This half joins a toy puppy's right hind leg to its body and gearbox. Datum: x forward from the hip, y up from the floor, z outward from the leg's seam.

- Outer half: meets at z 0 on an outline 105 mm long and 83 high. Screws of 2.6 mm arrive from outside at (-24, 11), (39, 11) and (0, 70), meeting at z 3, 3 and 4.
- Body: turns about (0, 54) in a 26.5 mm bore; its flank is at z -6.2, 2.2 thick, and sweeps a 42.5 mm radius. A slot 8.5 wide, 21.5 from the axis, must end its travel; the leg's stop lies at 198°.
- Gearbox: face at z -10.2; three 5.4 mm screw bosses, 8.6 from the axis at 90°, 210° and 330°, end at z -9.2. A 7.9 mm sleeve turns through the middle.
- 3 mm pins: wheel (-2, 15), tyre 30 wide across, from z 0.5; idler (5, 35.5), from z 8.3; toe roller (57, 7, 2), 14 × 8.

Load 30 N. 150,000 a year.

The leg is a bearing, a gear carrier and a visible skin in one, so I mould it in ABS with a wall of about 2.2 mm.

A 26 mm spigot gives the body's bore 0.25 mm of play all round. At 30 N on the 2.2 mm flank it carries only 30 / (26 × 2.2) = 0.5 MPa. Its end has three shallow pockets that drop over the gearbox's bosses, so they take the twist and the screws only clamp. An 8 mm peg beside the spigot runs in the flank's slot. The thigh is scooped to a radius of 43.5 mm, which clears the sweeping body.

The wheel and idler pins press into blind seats. The idler's boss rises through the seam to z 8, so the gear runs right beside its support. The wheel's boss stops at z 0.2 to leave room for the tyre. Windows in the lip and sole let tyre and roller reach the floor. The screw bosses have 2 mm pilots, and a lip 1.5 mm high locates the outer half.

CAD program (build123d, mm):

```python
"""Right hind leg inner."""

import math
from bisect import bisect
from functools import cache
from itertools import accumulate
from build123d import *

HIP_Z = 54
LEG_X = 46  # seam of each leg, from the middle
WALL = 2.2
DRAFT = 0.6
SKIN_DRAFT = 1.5
SHUT_DRAFT = 4  # on the edges of windows, where the halves of a mould shut on each other
REVEAL, LIP = 0.3, 1.5  # open line at each seam, and the lip behind it
DIRECTOR = (1.65, 0.7, 0.5)  # ridge on a lip that is welded: its middle from the outside, width and height; 0.3 of it melts
SCREW_L = 8
PILOT = 2
CLEAR = 2.9
BOSS = 5.4
FLOOR = 2
GRIP = SCREW_L - FLOOR + 0.8  # least depth of a pilot hole
GAP = 0.3
JOURNAL = 8
IDLER_PIN = (3, 18)
ROLLER_PIN = (3, 16)


def lobe(x, y, a, b, above, below=None, turn=0, n=2, blend=6, barrel=False):
    """A rounded mass on a parting plane: centre, half axes and fullness n of its outline, and on each side its (height, depth of the cap, fullness of the cap).
    blend is the width of the fillet to the masses before it; a barrel is round about x on its lower side."""
    caps = [(top, min(cap, top - LIP), m) for top, cap, m in ((*cap, 2)[:3] for cap in (above, below or above))]
    return x, y, a, b, math.cos(math.radians(turn)), math.sin(math.radians(turn)), n, blend, barrel, caps


FLANK_X = 39.8
HIND_LEG = [
    lobe(0, HIP_Z, 30.5, 30.5, (17, 17, 4), (11, 11, 2.5)),  # thigh
    lobe(5, 22, 29, 28, (19, 19, 4), (9, 9), n=3, blend=8),
    lobe(-1, 6, 28, 24, (19, 19, 3.6), (10, 10, 2.5), n=2.8),  # heel
    lobe(-19, 10, 10, 17, (5, 5), (19, 19, 2.3), blend=8),  # inner heel, under the rump
    lobe(30.5, 10, 41, 21, (19, 19, 3), (10, 10, 3), n=2.5, blend=8),  # foot
    lobe(62, 11, 12.5, 14, (8, 8, 2.4), (6, 6, 2.4), n=2.3, blend=3),  # middle toe
]
SOLE, THIGH_FACE, SCOOP = 1.5, -5, 43.5
THIGH_FLAT, THIGH_LEAN, THIGH_LABEL = 15.5, 4, (0, 59, 23, 15.5, -8)
HIND_SCREWS = [(-24, 11, 3), (39, 11, 3), (0, 70, 4)]  # x, y and where the bosses meet; the third lies under the label
SPIGOT_D, SPIGOT_X, SPIGOT_SCREWS, SPIGOT_KEY = 26, 36, 8.6, 0.8  # the hip journal
HIP_STOP_R, HIP_STOP_AIM, HIP_STOP_D = 21.5, 198, 8  # a peg on each thigh, in a slot of the flank, ends the hip's travel
WHEEL_AT = (-2, 15)
TYRE_W = 7
LEG_MODULE = 0.8
HIP_TEETH = 18
IDLER_TEETH = 30
WHEEL_TEETH = 24
LEG_GEAR_Z = 8.3
ROLLER_D, ROLLER_W, TOE_ROLLER = 14, 8, (57, 7, 2)


def ease(t):
    t = min(max(t, 0), 1)
    return t * t * (3 - 2 * t)


def rounded_max(a, b, blend):
    return max(a, b) + max(1 - abs(a - b) / blend, 0) ** 3 * blend / 6


def sculpt(lobes, side, trims=(), lift=None):
    """The blended lobes on one side of their parting plane, with draft: gives the distance outside them at x, y and height h.
    trims: (distance, blend) of what is shaved off; lift: the relief at x, y."""
    rows = [(*row[:8], row[8] and side < 0, *row[9][side < 0]) for row in lobes]
    slope = math.tan(math.radians(SKIN_DRAFT))

    def outside(x, y, h):
        rise, gap = h - lift(x, y) * ease(h / 12) if lift else h, None
        for cx, cy, a, b, c, s, n, blend, barrel, top, cap, m in rows:
            u, v, w = abs((x - cx) * c + (y - cy) * s) / a + 1e-9, abs((y - cy) * c - (x - cx) * s) / b + 1e-9, max(rise - top + cap, 0) / cap + 1e-9
            if barrel:
                u, w, a, cap, n, m = w, u, cap, a, m, n
            r = (u**n + v**n) ** (1 / n)
            q = (r**m + w**m) ** (1 / m)
            d = (q - 1) / math.hypot((r / q) ** (m - 1) * math.hypot((u / r) ** (n - 1) / a, (v / r) ** (n - 1) / b), (w / q) ** (m - 1) / cap)
            gap = d if gap is None or d < gap - blend else gap if d > gap + blend else -rounded_max(-gap, -d, blend)
        for trim, blend in trims:
            gap = rounded_max(gap, trim(x, y, h), blend)
        return gap + slope * h

    return outside


def crossing(distance, start=0.0):
    """Walks out from inside to where the distance is nil."""
    low = start
    while distance(low + 2) < 0:
        low += 2
    high = low + 2
    for _ in range(16):
        middle = (low + high) / 2
        low, high = (middle, high) if distance(middle) < 0 else (low, middle)
    return low


def height(form, x, y, inset=0.0):
    return crossing(lambda h: form(x, y, h) + inset)


def spaced(line, count, weight, lead=0.0):
    """count + 1 places along a line of points, closer where it turns and, by lead, where it starts."""
    ways = [math.atan2(b[1] - a[1], b[0] - a[0]) for a, b in zip(line, line[1:])]
    turns = [0, *(abs((b - a + math.pi) % math.tau - math.pi) for a, b in zip(ways, ways[1:])), 0]
    for _ in range(12):
        turns = [(a + 2 * b + c) / 4 for a, b, c in zip([turns[0], *turns], turns, [*turns[1:], turns[-1]])]
    run = [0, *accumulate(math.dist(a, b) * (1 + lead * 0.85**k) + weight * turn for k, (a, b, turn) in enumerate(zip(line, line[1:], turns)))]
    spots = [(min(bisect(run, s := run[-1] * k / count), len(run) - 1) - 1, s) for k in range(count + 1)]
    return [tuple(p + (q - p) * (s - run[i]) / (run[i + 1] - run[i]) for p, q in zip(line[i], line[i + 1])) for i, s in spots]


@cache
def rim(form, centre, inset, count, h=0.0):
    """Angle and radius of points round a form's outline."""
    radius = lambda t, start=0.0: crossing(lambda r: form(centre[0] + r * math.cos(t), centre[1] + r * math.sin(t), h) + inset, start)
    line = [((r := radius(t)) * math.cos(t), r * math.sin(t)) for t in (math.tau * (k / 300 - 0.25) for k in range(301))]
    return [(t := math.atan2(y, x), radius(t, math.hypot(x, y) - 4)) for x, y in spaced(line, count, 6)[:-1]]


def loop(points, shear=0.0, arcs=1):
    """A smooth ring through the points, in so many arcs. Its ends meet at a fifth of a degree, so that a loft keeps its rings in step."""
    p, ends = [Vector(*point) for point in points] * 2, [k * len(points) // arcs for k in range(arcs + 1)]
    ways = [(p[k + 1] - p[k - 1]) * (2 / 3) - (p[k + 2] - p[k - 2]) / 12 for k in ends]
    ways[0] = ways[0].rotate(Axis((0, 0, 0), (0, -shear, 1)), 0.2)
    return Wire([Edge.make_spline(p[a : b + 1], ways[k : k + 2], parameters=list(range(b - a + 1)), scale=False) for k, (a, b) in enumerate(zip(ends, ends[1:]))])


@cache
def skin(form, centre, side, inset=0.0, start=0.0, grid=(64, 24), level=0.0, shear=0.0):
    """The solid under a form, lofted through rings from its rim at height start to its crown. inset gives the room inside a wall.
    grid: points on a ring, rings, and for a large skin the gores that it is lofted in."""
    columns, top = [], height(form, *centre, inset)
    shallow = side < 0 and top < 25
    place = lambda x, y, h: (x, y, level + shear * y + side * h)
    for t, r in rim(form, centre, inset, grid[0], start):
        across = lambda r, h: form(centre[0] + r * math.cos(t), centre[1] + r * math.sin(t), h) + inset
        line, step = [(r, start)], min(1.0, r / 20)
        while (r := line[-1][0]) > 1.5 * step:
            h = line[-1][1]
            d = across(r, h)
            dr, dh = (across(r + 0.01, h) - d) * 100, (across(r, h + 0.01) - d) * 100
            size = math.hypot(dr, dh)
            r, h = r - step * dh / size, h + step * dr / size
            d = across(r, h) / size**2
            line.append((r - d * dr, h - d * dh))
        for k in range(1, len(line)):  # no undercut
            line[k] = min(line[k][0], line[k - 1][0] - 0.02 * (line[k][1] - line[k - 1][1])), line[k][1]
        columns.append([place(centre[0] + r * math.cos(t), centre[1] + r * math.sin(t), h) for r, h in spaced([*line, (0, top)], grid[1], 5, 3 * shallow)[:-1]])
    return Solid.make_loft([*(loop(ring, shear, *grid[2:]) for ring in zip(*columns)), Vertex(*place(*centre, top))])


def outline(form, centre, inset, z, shear=0.0, count=96):
    return Face(loop([(centre[0] + r * math.cos(t), y := centre[1] + r * math.sin(t), z + shear * y) for t, r in rim(form, centre, inset, count)], shear))


def half(form, centre, side, grid, lipped, inner=(), bosses=(), bulge=None, level=0.0, shear=0.0, welded=False, draft=DRAFT, wall=WALL - 0.05, coved=()):
    """A half shell with a lip, or with the rebate for one. inner: the ribs and the backs of recesses that stand in its room;
    bosses: (place, z of the tip, diameter); bulge: the outside and the room of something that grows from it;
    welded: the seam is shut, and the lip carries an energy director; coved: walls that run into the skin, the radius there, and the z beyond which they have it."""
    foot, rise = REVEAL * (lipped and not welded), LIP * lipped
    ring = lambda inset, h: outline(form, centre, inset, level + side * h, shear, grid[0])
    with BuildPart() as room:
        add(skin(form, centre, side, wall, -1 - rise, grid, level, shear))
        if bulge:
            add(bulge[1])
        if coved:
            walls, radius, beyond = coved
            add(walls, mode=Mode.SUBTRACT)
            fillet([edge for edge in room.edges(Select.NEW) if side * (edge @ 0.5).Z > side * beyond], radius)
        features = [feature & block(-99, 99, -99, 99, level + side * foot, level + side * 99) if lipped else feature for feature in inner]
        if features := [*features, *(peg(at, tip, level + side * 70, d, draft) for at, tip, d in bosses)]:
            add(merged(features), mode=Mode.SUBTRACT)
    with BuildPart() as shell:
        add(skin(form, centre, side, 0, foot, grid, level, shear))
        if bulge:
            add(bulge[0])
        if lipped:
            add(Solid.extrude(ring(WALL / 2 + 0.04, foot), (0, 0, -side * (foot + LIP))))
            if welded:
                middle, width, high = DIRECTOR
                flank = lambda s: Solid.make_loft([ring(middle + s * w, -LIP - h).outer_wire() for w, h in ((width / 2, 0), (0.03, high))], ruled=True)
                add(flank(-1) - flank(1))
        else:
            rebate = Face(ring(WALL / 2 - 0.08, -1).outer_wire(), [ring(WALL + 0.9, -1).outer_wire()])
            add(Solid.extrude(rebate, (0, 0, side * (LIP + 1.2))), mode=Mode.SUBTRACT)
        add(room.part, mode=Mode.SUBTRACT)
        if tips := [peg(at, tip, level - side * rise, d, draft) for at, tip, d in bosses if side * (tip - level) < -rise]:
            add(tips)
    return shell.part


def merged(features):
    """Features that overlap, joined into one tool."""
    return (features[0].fuse(*features[1:]) if features[1:] else features[0]).solids()


def polar(r, angle, centre=(0, 0)):
    return centre[0] + r * math.cos(math.radians(angle)), centre[1] + r * math.sin(math.radians(angle))


def aim(a, b):
    return math.degrees(math.atan2(b[1] - a[1], b[0] - a[0]))


def rod(at, z0, z1, d):
    return Solid.make_cylinder(d / 2, abs(z1 - z0), Plane((*at, min(z0, z1))))


def peg(at, z0, z1, d, draft=DRAFT):
    """A drafted boss or counterbore: d across at z0, growing toward z1."""
    return Solid.make_cone(d / 2, d / 2 + abs(z1 - z0) * math.tan(math.radians(draft)), abs(z1 - z0), Plane((*at, z0), x_dir=(1, 0, 0), z_dir=(0, 0, z1 - z0)))


def bore(at, mouth, bottom, d):
    """A deep hole that narrows from its mouth, so that its pin draws."""
    return peg(at, mouth, bottom, d, -DRAFT)


def pin_seat(at, bottom, mouth, d, grip=2.8):
    """Straight where it grips the pin, and drafted beyond."""
    neck = bottom + math.copysign(grip, mouth - bottom)
    return rod(at, bottom, neck, d).fuse(peg(at, neck, mouth, d))


def tie(a, b, z0, z1, width):
    """A web from a boss to the wall beside it."""
    return drafted(lambda g: hull([(*a, width / 2), (*b, width / 2)], g), z0, z1)


def wall_block(x0, x1, y0, y1, z0, z1, draft=DRAFT):
    """A drafted rib or pocket: that size at z0, growing toward z1."""
    (x0, x1), (y0, y1), e = sorted((x0, x1)), sorted((y0, y1)), abs(z1 - z0) * math.tan(math.radians(draft))
    return Solid.make_loft([Wire.make_polygon([(x0 - g, y0 - g, z), (x1 + g, y0 - g, z), (x1 + g, y1 + g, z), (x0 - g, y1 + g, z)]) for g, z in ((0, z0), (e, z1))], ruled=True)


def block(x0, x1, y0, y1, z0, z1):
    return Solid.make_box(abs(x1 - x0), abs(y1 - y0), abs(z1 - z0), Plane((min(x0, x1), min(y0, y1), min(z0, z1))))


def prism(face, z0, z1):
    return Solid.extrude(Pos(0, 0, z0) * face, (0, 0, z1 - z0))


def drafted(shape, z0, z1, grow=0.0, draft=DRAFT):
    """An outline shape(grow), drawn from z0 and growing toward z1."""
    wires = [(Pos(0, 0, z) * shape(g)).outer_wire() for z, g in ((z0, grow), (z1, grow + abs(z1 - z0) * math.tan(math.radians(draft))))]
    return Solid.make_loft(wires, ruled=True)


def wraps(circles):
    """Where a belt runs onto each circle, and how far round it."""
    if len(circles) == 1:
        return [(0, 360)]
    normals = [aim(a, b) - math.degrees(math.acos((a[2] - b[2]) / math.dist(a[:2], b[:2]))) for a, b in zip(circles, [*circles[1:], circles[0]])]
    return [(before, (after - before) % 360) for before, after in zip([normals[-1], *normals], normals)]


def hull(circles, grow=0.0):
    """The belt round circles (x, y, r), listed counterclockwise."""
    circles, edges = [(x, y, r + grow) for x, y, r in circles], []
    if len(circles) == 1:
        return Face(Wire([Edge.make_circle(circles[0][2], Plane(circles[0][:2]))]))
    for a, b, (start, wrap) in zip(circles, [*circles[1:], circles[0]], wraps(circles)):
        edges.append(Edge.make_three_point_arc(*(polar(a[2], start + wrap * k / 2, a) for k in range(3))))
        edges.append(Edge.make_line(polar(a[2], start + wrap, a), polar(b[2], start + wrap, b)))
    return Face(Wire(edges))


def meeting(a, ra, b, rb, hand=1):
    """The point ra from a and rb from b."""
    d = math.dist(a, b)
    return polar(ra, aim(a, b) + hand * math.degrees(math.acos((ra * ra + d * d - rb * rb) / (2 * ra * d))), a)


HIND_CENTRE = (8, 21)
HIND_FORM = {s: sculpt(HIND_LEG, s, [(lambda x, y, h: SOLE - y, 5), (lambda x, y, h: h - THIGH_FLAT - 0.4 + (y - THIGH_LABEL[1]) * math.tan(math.radians(THIGH_LEAN)), 2)][: 1 + (s > 0)]) for s in (1, -1)}
HIP = (0, HIP_Z)
IDLER_AT = meeting(HIP, LEG_MODULE * (HIP_TEETH + IDLER_TEETH) / 2, WHEEL_AT, LEG_MODULE * (IDLER_TEETH + WHEEL_TEETH) / 2)
PIN_FOOT = THIGH_FACE + 1.3
HUB_SCREWS = [polar(SPIGOT_SCREWS, 90 + 120 * k) for k in range(3)]
SPIGOT_FLOOR = SPIGOT_X + SPIGOT_KEY + FLOOR - LEG_X


def roller_boss(roller, side):
    x, y, z = roller
    return drafted(lambda g: hull([(x, y, 2.9), (x, y - 6, 2)], g), z + side * (ROLLER_W / 2 + GAP), side * 30)


def roller_window(roller, side):
    """In the half on that side; it widens toward the seam."""
    x, y, z = roller
    return peg((x, y), z + side * (ROLLER_W / 2 + GAP), -side * 2, ROLLER_D + 1.2, SHUT_DRAFT)


def roller_pin_hole(form, roller, side):
    """The pin's seat, and beyond it a core that goes on to the wall."""
    x, y, z = roller
    end = z + side * (ROLLER_PIN[1] / 2 + 0.1)
    deep = min(height(form, x, y + k, WALL - 0.5) for k in (-1.2, 0))
    return pin_seat((x, y), end, z, ROLLER_PIN[0] + (0.2 if side > 0 else -0.03), 4).fuse(bore((x, y), end, side * max(deep, abs(end) + 0.1), ROLLER_PIN[0] - 0.5))


def tyre_window(side):
    """It widens toward the seam; of the inner half it takes only the lip."""
    return wall_block(WHEEL_AT[0] - 10.9, WHEEL_AT[0] + 10.9, -1, 5, *(TYRE_W + 1, -0.2)[::side], SHUT_DRAFT)


@cache
def make_right_hind_leg_inner():
    heel, stop = HIND_SCREWS[0][:2], polar(HIP_STOP_R, HIP_STOP_AIM, HIP)
    scoop = lambda grow: peg(HIP, THIGH_FACE + grow, -30, 2 * (SCOOP + grow), 1.5)
    bosses = [*((at[:2], at[2], BOSS) for at in HIND_SCREWS), (IDLER_AT, LEG_GEAR_Z - GAP, 6), (WHEEL_AT, 0.2, 6)]
    with BuildPart() as part:
        add(half(HIND_FORM[-1], HIND_CENTRE, -1, (120, 28), True, [scoop(WALL), roller_boss(TOE_ROLLER, -1), tie(heel, (heel[0] - 6, heel[1]), 0, -30, 3.6), tie(heel, (heel[0] + 2, heel[1] + 4), THIGH_FACE + WALL - 0.3, -30, 3.6)], bosses, draft=1.2, wall=WALL + 0.06))
        add(scoop(0), mode=Mode.SUBTRACT)
        shoulder = prism(hull([(*HIP, SPIGOT_D / 2 + 2.5), (*stop, HIP_STOP_D / 2 + 1)]), THIGH_FACE, FLANK_X + 0.2 - LEG_X)
        add(merged([shoulder, peg(HIP, SPIGOT_X - LEG_X, THIGH_FACE, SPIGOT_D), rod(stop, FLANK_X - WALL - LEG_X, THIGH_FACE, HIP_STOP_D)]))
        chamfer(part.edges().filter_by(GeomType.CIRCLE).filter_by(lambda e: abs(e.radius - SPIGOT_D / 2) < 1e-3)[0], 0.5)
        cuts = [peg(HIP, SPIGOT_FLOOR, 0, SPIGOT_D - 3.4), rod(HIP, -20, 0, JOURNAL + 2 * GAP), bore(stop, -2, FLANK_X - WALL + 1.8 - LEG_X, HIP_STOP_D - 4)]
        cuts += [Pos(*HIP) * hole for at in HUB_SCREWS for hole in (rod(at, -20, SPIGOT_FLOOR + 1, CLEAR), rod(at, -20, SPIGOT_FLOOR - FLOOR, BOSS + 0.15))]
        cuts += [tyre_window(-1), roller_window(TOE_ROLLER, -1), roller_pin_hole(HIND_FORM[-1], TOE_ROLLER, -1), *(pin_seat(at, PIN_FOOT, 12, IDLER_PIN[0] - 0.03) for at in (IDLER_AT, WHEEL_AT))]
        cuts += [bore((x, y), meet, min(meet - GRIP, -height(HIND_FORM[-1], x, y, WALL) * (y < HIP_Z)), PILOT + 0.05) for x, y, meet in HIND_SCREWS]
        add(merged(cuts), mode=Mode.SUBTRACT)
    return part.part


result = make_right_hind_leg_inner()
```
